Please design the core of a prosthetic fingertip that also works as its release handle: pulled outward 1.6 mm, it frees the finger's lock.

Measure from the hinge axis, x along the finger, y toward the palm. It slides on a stem of 9.34 × 9.94 mm, corners 2.26, centred at y = 0.2, that runs from x = 7.2 to 23. At rest it closes flush against an 11.4 × 12 mm face at x = 7.2. A 1.5 mm dowel fixed across the stem at (11.4, -2.9) limits the pull. A 2 mm cross pin at (11.8, 0.5) is held in this part and draws the lock, a sprung locking pin that slides inside the stem, on an axis at y = 1.

From x = 27 the finger leans 35° toward the palm. There a soft tip is glued on, 20 mm long and about 11 mm across, tapering to 9 × 10. A rubber grip cover is stretched over it and over this part, from x = 10.5 on. The worst load is 160 N square on the pad, 15 mm past the bend. Sweat and washing; the lock inside must drain. 300 a year, and every gram is felt.

It has to be light, strong in thin walls and safe in sweat, so it is milled from titanium grade 5 and anodised, because it slides on metal.

The first half is a sleeve with the same 11.4 × 12 mm outside as the face it meets. Its pocket leaves 1 mm walls at the sides, 1.2 at the back and 0.8 at the palm. The pocket runs to x = 23.2, past the stem's end, so the seam closes first.

Past the bend only a blade remains, 4.5 × 4 mm and 15.5 mm long. At its root the rated load gives 160 × 15 / 13.5 = 178 MPa, far below the 830 at which the metal yields. Three 2.2 mm holes key the glue.

The dowel runs in slots 1.9 mm wide. They give 1.6 mm of travel on a 1.5 mm dowel. Its free ends can stand open to 1.7 and take 0.1 of that, but the lock is free after 0.9. The first 1.45 mm of each slot lies clear of the cover and lets water out. The cross pin sits tight in a reamed hole. An 8 mm recess behind the pocket takes weight out of the blade's root.

The part in FreeCAD (millimetres):

```python
"""Tip body."""

import math
import FreeCAD as App
import Part
from FreeCAD import Vector

DEPTH = 11.4
WIDTH = 12
EDGE_R = 2
SEAM_X = 7.2
SEAM_BREAK = 0.15
STEM_END_X = 23
CUTTER_R = 2.1  # inside corners left by a 4 mm end mill
STROKE = 1.6
SEAM_RESERVE = 0.2  # slots and pocket run on, so that the seam shuts first
DOWEL_D = 1.5  # travel dowel, ISO 8750 1.5 x 12; it is 1.7 across until its drilled hole closes it
DOWEL_X, DOWEL_Y = 11.4, -2.9  # under the cover, at the far end of the travel slot
DOWEL_PLAY = 0.4
CROSS_D = 2  # solid cross pin, ISO 2338 2 m6 x 12, driven into a reamed hole; the cover lies over both its ends
CROSS_X, CROSS_Y = 11.8, 0.5  # under the cover, and off the locking pin's axis, so that this goes in one way round only
SLEEVE_WALL = 1
STEM_Y = 0.2  # stem and pocket lie toward the palm: the locking pin loads the stem's palm side, and the stem the sleeve's back
POCKET_R = 2.2
POCKET_END_X = STEM_END_X + SEAM_RESERVE
HOLLOW_D, HOLLOW_END_X = 8, 24.9  # lightens the root of the core
TRAVEL_SLOT = (DOWEL_X - STROKE + DOWEL_PLAY / 2, DOWEL_X + SEAM_RESERVE)  # centres of its two ends
MOUTH_CHAMFER = 0.4
BEND_X, BEND = 27, 35
CORE_LENGTH, CORE_DEPTH, CORE_WIDTH = 15.5, 4.5, 4
GLUE_HOLE_D, GLUE_HOLES = 2.2, (6.4, 9.8, 13.2)


def polar(radius, angle, aside=0.0):
    """The point at that radius and angle, moved aside at right angles toward greater angles."""
    return App.Rotation(Vector(0, 0, 1), angle).multVec(Vector(radius, aside, 0))


def on_tip(along, aside=0.0):
    """A point along the fingertip's axis, aside toward the palm."""
    return Vector(BEND_X, 0, 0) + polar(along, BEND, aside)


def rounded_bar(length, depth, width, radius, y=0.0):
    """A bar along x from the seam, with its four long edges rounded."""
    bar = Part.makeBox(length, depth, width, Vector(SEAM_X, y - depth / 2, -width / 2))
    return bar.makeFillet(radius, [e for e in bar.Edges if e.BoundBox.XLength > length / 2])


def slot_along_x(ends, y, width):
    """An oblong hole seen along z, from the centres of its two ends."""
    r = width / 2
    x1, x2 = ends
    a, b = Vector(x1, y - r, -WIDTH), Vector(x2, y - r, -WIDTH)
    c, d = Vector(x2, y + r, -WIDTH), Vector(x1, y + r, -WIDTH)
    outline = Part.Wire([
        Part.LineSegment(a, b).toShape(),
        Part.Arc(b, Vector(x2 + r, y, -WIDTH), c).toShape(),
        Part.LineSegment(c, d).toShape(),
        Part.Arc(d, Vector(x1 - r, y, -WIDTH), a).toShape(),
    ])
    return Part.Face(outline).extrude(Vector(0, 0, 2 * WIDTH))


def seam_face(shape):
    """The end face at the seam."""
    return min(shape.Faces, key=lambda f: f.CenterOfMass.x)


def sleeve_form():
    """The outside of the tip body's sleeve, up to the mitre."""
    sleeve = rounded_bar(BEND_X, DEPTH, WIDTH, EDGE_R)
    beyond = Part.makeBox(2 * WIDTH, 2 * WIDTH, 2 * WIDTH, Vector(0, -WIDTH, -WIDTH))
    beyond.Placement = App.Placement(Vector(BEND_X, 0, 0), App.Rotation(Vector(0, 0, 1), BEND / 2)).multiply(beyond.Placement)
    return sleeve.cut(beyond)


def root_corner(side):
    """The inside corner between core and mitre: its ends on the core and on the mitre, and its arc."""
    lean = math.radians(BEND / 2)
    aside = side * (CORE_DEPTH / 2 + CUTTER_R)
    along = (CUTTER_R + aside * math.sin(lean)) / math.cos(lean)
    centre = on_tip(along, aside)
    to_core = BEND - side * 90
    to_mitre = BEND / 2 - side * 180
    start = centre + polar(CUTTER_R, to_core)
    middle = centre + polar(CUTTER_R, (to_core + to_mitre) / 2)
    end = centre + polar(CUTTER_R, to_mitre)
    return start, end, Part.Arc(start, middle, end).toShape()


def core_form():
    # The blade that carries the fingertip
    palm_core, palm_mitre, palm_arc = root_corner(1)
    back_core, back_mitre, back_arc = root_corner(-1)
    end_along = CORE_LENGTH - CORE_DEPTH / 2
    palm_end = on_tip(end_along, CORE_DEPTH / 2)
    back_end = on_tip(end_along, -CORE_DEPTH / 2)
    outline = Part.Wire([
        back_arc,
        Part.LineSegment(back_core, back_end).toShape(),
        Part.Arc(back_end, on_tip(CORE_LENGTH), palm_end).toShape(),
        Part.LineSegment(palm_end, palm_core).toShape(),
        palm_arc,
        Part.LineSegment(palm_mitre, back_mitre).toShape(),
    ])
    core = Part.Face(outline).extrude(Vector(0, 0, CORE_WIDTH))
    return core.translated(Vector(0, 0, -CORE_WIDTH / 2))


body = sleeve_form()
body = body.makeChamfer(SEAM_BREAK, seam_face(body).Edges)
body = body.fuse(core_form()).removeSplitter()
for at in GLUE_HOLES:
    body = body.cut(Part.makeCylinder(GLUE_HOLE_D / 2, 2 * WIDTH, on_tip(at) - Vector(0, 0, WIDTH)))

pocket = rounded_bar(POCKET_END_X - SEAM_X, DEPTH - 2 * SLEEVE_WALL, WIDTH - 2 * SLEEVE_WALL, POCKET_R, STEM_Y)
body = body.cut(pocket)
mouth = min(seam_face(body).Wires, key=lambda w: w.Length)
body = body.makeChamfer(MOUTH_CHAMFER, mouth.Edges)

body = body.cut(slot_along_x(TRAVEL_SLOT, DOWEL_Y, DOWEL_D + DOWEL_PLAY))
# Hole for the cross pin, under the cover
body = body.cut(Part.makeCylinder(CROSS_D / 2, 2 * WIDTH, Vector(CROSS_X, CROSS_Y, -WIDTH)))
body = body.cut(Part.makeCylinder(HOLLOW_D / 2, HOLLOW_END_X - SEAM_X, Vector(SEAM_X, 0, 0), Vector(1, 0, 0)))

result = body.removeSplitter()
Part.show(result)
```
